- Lid for the switch box on a woodworking machine's motor. Inside are 120 V terminals, a capacitor and a switch.
- Datum: centre of the box's open rim, x across, y up.
- The rim is 126 x 118 mm with 5 mm corner radii and a 2.5 mm wall.
- The box has pilot holes for 3.5 x 13 mm tapping screws at x ±57, y ±53. Their heads are 6.6 mm across and 2.9 mm high, and should not stand proud.
- The drill chuck's key is to be parked on the lid, in a 9 mm hole that must not open into the wiring.
- Vibration and fine wood dust; 3,000 a year.

Live parts behind the lid call for a flame-retardant plastic. I choose ABS V0, injection moulded, with 2.5 mm walls and 1 degree of draft.

The lid is a tray 8 mm deep that repeats the box's outline, so rim faces rim. A post in each corner takes the screw's pressure straight to the box. The heads sit in recesses 4 mm deep, about 1 mm below the surface, on 4 mm of plastic. That leaves 9 mm of each screw for the box.

Through a bare joint between the rims, with neither lip nor seal, fine dust would creep to the live terminals. So a gasket of 1 mm closed-cell foam, 2.5 mm wide, is stuck all along the lid's rim. The rim stands 0.5 mm back from the lid's posts, so these still meet the box's posts, and the screws press the foam to half its thickness and no further. I choose a soft grade, EPDM sponge, because a stiff one would bow the lid between its screws.

The key's socket is a blind hole, 10.5 mm deep, in a boss low on the lid. The boss stands 1.5 mm outside and runs inwards to 3 mm past the box's rim, where the box is empty. A 2 mm floor closes it, so neither key nor dust reaches the wiring that way.

The lid stands upright, so the hole lies level, and it widens outwards: vibration would shake the key out of a plain hole. So a neodymium disc magnet of 8 x 3 mm is glued to the floor, which leaves 7.5 mm of depth for the key. Such a magnet pulls some 10 N on flat steel, and a key of 100 g weighs 1 N, so there is pull to spare for a key with a narrow tip.

CAD program (CadQuery, mm):

```python
"""Box lid."""

from math import radians, tan
import cadquery as cq

FINE_DRAFT = 1
SKIN = 2.5
BOX_W = 126
BOX_H = 118
BOX_R = 5
LID_T = 8
LID_SCREWS = [(x, y) for x in (-57, 57) for y in (-53, 53)]
KEY_BOSS_AT, KEY_BOSS_D, KEY_HOLE_D = (13, -41), 19, 9
MAGNET_T = 3  # disc magnet, 8 mm across, glued to the floor of the key's socket
GASKET_GAP = 0.5  # the rim's foam gasket, 1 mm thick, is pressed to this
PZ = (0, 0, 1)
NZ = (0, 0, -1)


def lean(height, angle=FINE_DRAFT):
    return height * tan(radians(angle))


def cone(at, way, d0, d1, length):
    return cq.Solid.makeCone(d0 / 2, d1 / 2, length, cq.Vector(*at), cq.Vector(*way))


def rounded(width, height, radius):
    return cq.Sketch().rect(width, height).vertices().fillet(radius)


def tray(depth, post):
    """Half of the switch box, open at z = 0, with a post in each corner."""
    half = (
        cq.Workplane("XY")
        .placeSketch(rounded(BOX_W, BOX_H, BOX_R))
        .extrude(depth, taper=FINE_DRAFT)
        .faces(">Z")
        .edges()
        .fillet(2)
    )
    room = (
        cq.Workplane("XY")
        .placeSketch(rounded(BOX_W - 2 * SKIN, BOX_H - 2 * SKIN, BOX_R - SKIN))
        .extrude(depth - SKIN, taper=FINE_DRAFT)
        .faces(">Z")
        .edges()
        .fillet(0.8)
    )
    side = 2 * (post + lean(depth))
    posts = (
        cq.Workplane("XY")
        .workplane(offset=depth)
        .rarray(BOX_W, BOX_H, 2, 2)
        .placeSketch(rounded(side, side, 5))
        .extrude(-depth - 1, taper=FINE_DRAFT)
    )
    return half.cut(room.cut(posts))


# The rim stands back from the posts for the gasket; the step runs 0.2 mm past the wall, which leans inwards with its draft
inset = 2 * (SKIN + 0.2)
step = cq.Workplane("XY").rect(2 * BOX_W, 2 * BOX_H).extrude(GASKET_GAP)
step = step.cut(cq.Workplane("XY").placeSketch(rounded(BOX_W - inset, BOX_H - inset, BOX_R - SKIN)).extrude(GASKET_GAP))

lid = tray(LID_T, 11.5).cut(step)
lid = lid.cut(cq.Workplane("XY").pushPoints(LID_SCREWS).circle(3.8 / 2).extrude(LID_T))
for x, y in LID_SCREWS:
    lid = lid.cut(cone((x, y, LID_T), NZ, 7.6, 7.2, 4))

lid = (
    lid.union(cone((*KEY_BOSS_AT, LID_T), PZ, KEY_BOSS_D, KEY_BOSS_D - 4, 1.5))  # socket for the chuck key
    .union(cone((*KEY_BOSS_AT, LID_T - 1), NZ, KEY_HOLE_D + 4.4, KEY_HOLE_D + 4, LID_T - 1 + MAGNET_T))
    .cut(cone((*KEY_BOSS_AT, LID_T + 1.5), NZ, KEY_HOLE_D, KEY_HOLE_D - 0.4, LID_T - 0.5 + MAGNET_T))
)

result = lid
```
